Behind the two wrist motors of a welding robot, a spool winds up their cables as the forearm rolls. This piece carries the spool on the motors' rear ends.

Use the roll axis as datum, with the motors 52 to the left and right. Each has four M4 threads, 10 deep, on a 72 circle about its own centre, on the line through both motors and square to it. The spool's flat discs lie against the other side. They are held by four M5 screws from behind, 30.8 out, at 16.2°, 87.8°, 196.2° and 267.8° from the motors' line. Two cable glands, M16 × 1.5, screw in from the motors' side, 51 above and below the axis, where the leads enter the spool.

A fixed drum of 210 bore surrounds it. The load is light: the spool, and the drag of four thin leads. Output is 200 a year.

Since motors and spool both offer flat faces, a flat disc is enough. I cut it by laser from aluminium 6061-T6, 208 across and 8 thick. That leaves 1 mm all round in the fixed drum.

The thickness comes from what has to fit in it. The eight M4 screws to the motors must not stand up under the spool, so their heads go into counterbores 5 deep, with 3 mm of metal left beneath. The same 8 mm gives the M5 screws more than their own diameter of thread, and the glands more than four turns of their fine thread.

After cutting, the counterbores are milled, and the gland and spool threads are tapped in a jig. Tumbling breaks the edges, because cables lie close by. The disc weighs about 0.7 kg, and sits behind the elbow, where it helps to balance the forearm.

CAD program (FreeCAD, mm):

```python
"""Drum plate."""

import math
import FreeCAD as App
import Part
from FreeCAD import Vector

ROLL = 38
CLEARANCE = {3: 3.4, 4: 4.5, 5: 5.5, 6: 6.6, 8: 9, 12: 13.5, 16: 18}
COUNTERBORE = {4: 8, 5: 10, 6: 11, 8: 14, 12: 20}
MOTOR_TAPS = 72
GLAND_THREAD = 16
SHAFT_Z = 52
SPOOL_D, DRUM_PLATE_T, DRUM_WAY = 208, 8, 51
CORE_SCREWS = (36, 50)


def circle(centre, pcd, count, start=0):
    """Places on a bolt circle."""
    angles = [math.radians(start + 360 * k / count) for k in range(count)]
    return [centre + Vector(pcd / 2 * math.cos(a), pcd / 2 * math.sin(a), 0) for a in angles]


def grid(rotation, across, along):
    """Places at the corners of a rectangle."""
    return [rotation.multVec(Vector(i * across / 2, j * along / 2, 0)) for i, j in ((1, 1), (-1, 1), (-1, -1), (1, -1))]


def drill(part, places, d, start, end):
    """Cuts a pattern of like holes into the part, from height start to height end."""
    return part.cut([Part.makeCylinder(d / 2, end - start, place + Vector(0, 0, start)) for place in places])


SHAFT_PLACES = [Vector(side * SHAFT_Z, 0, 0) for side in (-1, 1)]
SPOOL_SCREWS = grid(App.Rotation(Vector(0, 0, 1), -ROLL), *CORE_SCREWS)
DRUM_PLATE_HOLES = [p for place in SHAFT_PLACES for p in circle(place, MOTOR_TAPS, 4)]
GLAND_TAPS = circle(Vector(0, 0, 0), 2 * DRUM_WAY, 2, 90)

plate = Part.makeCylinder(SPOOL_D / 2, DRUM_PLATE_T)
plate = drill(plate, DRUM_PLATE_HOLES, CLEARANCE[4], 0, DRUM_PLATE_T)
plate = drill(plate, DRUM_PLATE_HOLES, COUNTERBORE[4], DRUM_PLATE_T - 5, DRUM_PLATE_T)
plate = drill(plate, GLAND_TAPS, GLAND_THREAD, 0, DRUM_PLATE_T)
plate = drill(plate, SPOOL_SCREWS, 5, 0, DRUM_PLATE_T)

result = plate
Part.show(result)
```
